Mains reaches our power supply through three flat blades that plug blind into the chassis. They need an insulating housing that guides the chassis connector and keeps fingers off. Datum in mm: the earth blade's middle, the board's top and the board's rear edge.

- Blades, 5 high and 1.5 thick, at x 0, 10 and 20, centred 6 up. Their wider bodies end 2.5 ahead of the edge; the tips reach 12.5 (earth) and 9.5 behind it.
- Chassis clips, up to 7.5 square, surround each blade.
- A 5 mm chassis pin at x -9, 6 up, must enter before any contact.
- The module's rear plane is 14.5 behind the edge.
- The steel panel's opening, from 0.5 behind the edge, spans x -13.9 to 26.4 and reaches 12.4 up.
- M3 board screws at x -11.5 and 27.5, 8.5 ahead of the edge.

Mating pushes forward with up to 80 N. Live parts carry 230 V, near air at 60 °C. 60,000 a year.

Injection moulding in glass-filled, flame-retardant PBT gives insulation, stiffness and all the guiding shapes in one piece.

A back wall 2.5 mm thick stands at the board's edge. The blades pass through slots with 0.25 mm of play all round, and recesses in its front face keep it clear of their bodies. Behind it, three pockets and a guide tube reach to the module's rear plane, so the live tips end 5 mm inside.

The pockets narrow from 8.4 mm near the mouth to 7.9 mm at the bottom, which clears the clips. The guide bore closes from about 5.7 to 5.2 mm, so it centres the pin more closely as it goes in. All mouths have funnels. The shrouds have 1° of draft, and the mould parts behind the back wall.

The two ears are forked, open to the front, so that mating can push the closed ends of their slots against the screws and the load needn't rest on friction. The 3.4 mm slots leave 0.2 mm at the M3 screws, while a plain back wall would already touch the blades' bodies, so if the ears slipped, the push would land on the blades' solder joints. The wall's front face therefore has a recess round each body, 0.8 mm deep, 2.5 mm wide and 9 mm up from the board; the screws stop the housing with 0.6 mm still free at the bodies.

The part in FreeCAD (millimetres):

```python
"""Connector housing, drawn where it sits in the supply's case.

x runs to the right, y to the rear, z up; the brief's datum lies at x 14.5, y 555.5, z 6.6.
"""

import math

import FreeCAD as App
import Part
from FreeCAD import Vector

L = 570
BOARD_END = 555.5
BOARD_Z = 5
BOARD_T = 1.6
DECK = BOARD_Z + BOARD_T
HOUSING_H, HOUSING_T, HOUSING_DRAFT = 12, 2.5, 1
CONTACT_Z = DECK + HOUSING_H / 2
GUIDE_X, GUIDE_D, GUIDE_BORE = 5.5, 9, 5
EARTH_X, BLADE_PITCH, BLADE_T, BLADE_H, POCKET = 14.5, 10, 1.5, 5, 8
SHROUD_X = (EARTH_X - 6, EARTH_X + 2 * BLADE_PITCH + 6)
EARS, EAR_W = ((3, 547), (42, 547)), 8
RECESS_W, RECESS_H, RECESS_T = 2.5, 9, 0.8  # round each blade's body: the screws stop the housing first


def rectangle(x0, x1, z0, z1, radius, y):
    """A rectangle with rounded corners, across the case at y."""
    r, c = radius, radius * (1 - math.sqrt(0.5))

    def line(*points):
        return Part.LineSegment(*[Vector(x, y, z) for x, z in points]).toShape()

    def arc(*points):
        return Part.Arc(*[Vector(x, y, z) for x, z in points]).toShape()

    return Part.Wire(
        [
            line((x0 + r, z0), (x1 - r, z0)),
            arc((x1 - r, z0), (x1 - c, z0 + c), (x1, z0 + r)),
            line((x1, z0 + r), (x1, z1 - r)),
            arc((x1, z1 - r), (x1 - c, z1 - c), (x1 - r, z1)),
            line((x1 - r, z1), (x0 + r, z1)),
            arc((x0 + r, z1), (x0 + c, z1 - c), (x0, z1 - r)),
            line((x0, z1 - r), (x0, z0 + r)),
            arc((x0, z0 + r), (x0 + c, z0 + c), (x0 + r, z0)),
        ]
    )


def drafted_block(x0, x1, z0, z1, radius, y0, y1, taper):
    """A rounded block that narrows by the taper from y0 to y1."""
    d = abs(y1 - y0) * math.tan(math.radians(taper))
    return Part.makeLoft(
        [
            rectangle(x0, x1, z0, z1, radius, y0),
            rectangle(x0 + d, x1 - d, z0 + d, z1 - d, radius - d, y1),
        ],
        True,
        True,
    )


def drafted_pin(x, z, radius, y0, y1, taper):
    """A round pin that narrows by the taper from y0 to y1."""
    height = abs(y1 - y0)
    d = height * math.tan(math.radians(taper))
    return Part.makeCone(radius, radius - d, height, Vector(x, y0, z), Vector(0, y1 - y0, 0))


length, pockets = L - BOARD_END, [(EARTH_X + i * BLADE_PITCH, CONTACT_Z) for i in range(3)]

shroud = drafted_block(*SHROUD_X, DECK, DECK + HOUSING_H, 1.5, BOARD_END, L, HOUSING_DRAFT)
guide = drafted_pin(GUIDE_X, CONTACT_Z, GUIDE_D / 2, BOARD_END, L, HOUSING_DRAFT)
shrouds = shroud.fuse(guide)
for more, depth, taper in ((0.2, length, HOUSING_DRAFT), (0.6, 1.2, 25)):  # pockets, then their funnels
    half = POCKET / 2 + more
    for x, z in pockets:
        shrouds = shrouds.cut(
            drafted_block(x - half, x + half, z - half, z + half, 0.8 + more, L, L - depth, taper)
        )
    shrouds = shrouds.cut(
        drafted_pin(GUIDE_X, CONTACT_Z, GUIDE_BORE / 2 + 1.8 * more, L, L - depth, taper)
    )

housing = Part.Face(
    rectangle(
        EARS[0][0] - EAR_W / 2, EARS[1][0] + EAR_W / 2, DECK, DECK + HOUSING_H, 0.5, BOARD_END
    )
).extrude(Vector(0, -HOUSING_T, 0))
for x, z in pockets:
    width, height = BLADE_T + 0.5, BLADE_H + 0.5
    housing = housing.cut(
        Part.makeBox(
            width, HOUSING_T, height, Vector(x - width / 2, BOARD_END - HOUSING_T, z - height / 2)
        )
    )
    housing = housing.cut(  # recesses, open to the front and to the board
        Part.makeBox(
            RECESS_W, RECESS_T, RECESS_H, Vector(x - RECESS_W / 2, BOARD_END - HOUSING_T, DECK)
        )
    )
housing = housing.fuse(shrouds)
for x, y in EARS:  # forked ears: the mating force seats them against their screws
    ear = drafted_block(
        x - EAR_W / 2, x + EAR_W / 2, DECK, DECK + HOUSING_T, 0.5, BOARD_END - HOUSING_T, y - 3, 0.5
    )
    slot = Part.makeCylinder(3.4 / 2, HOUSING_T, Vector(x, y, DECK)).fuse(
        Part.makeBox(3.4, 10, HOUSING_T, Vector(x - 3.4 / 2, y - 10, DECK))
    )
    housing = housing.fuse(ear).cut(slot)

result = housing.removeSplitter()
Part.show(result)
```
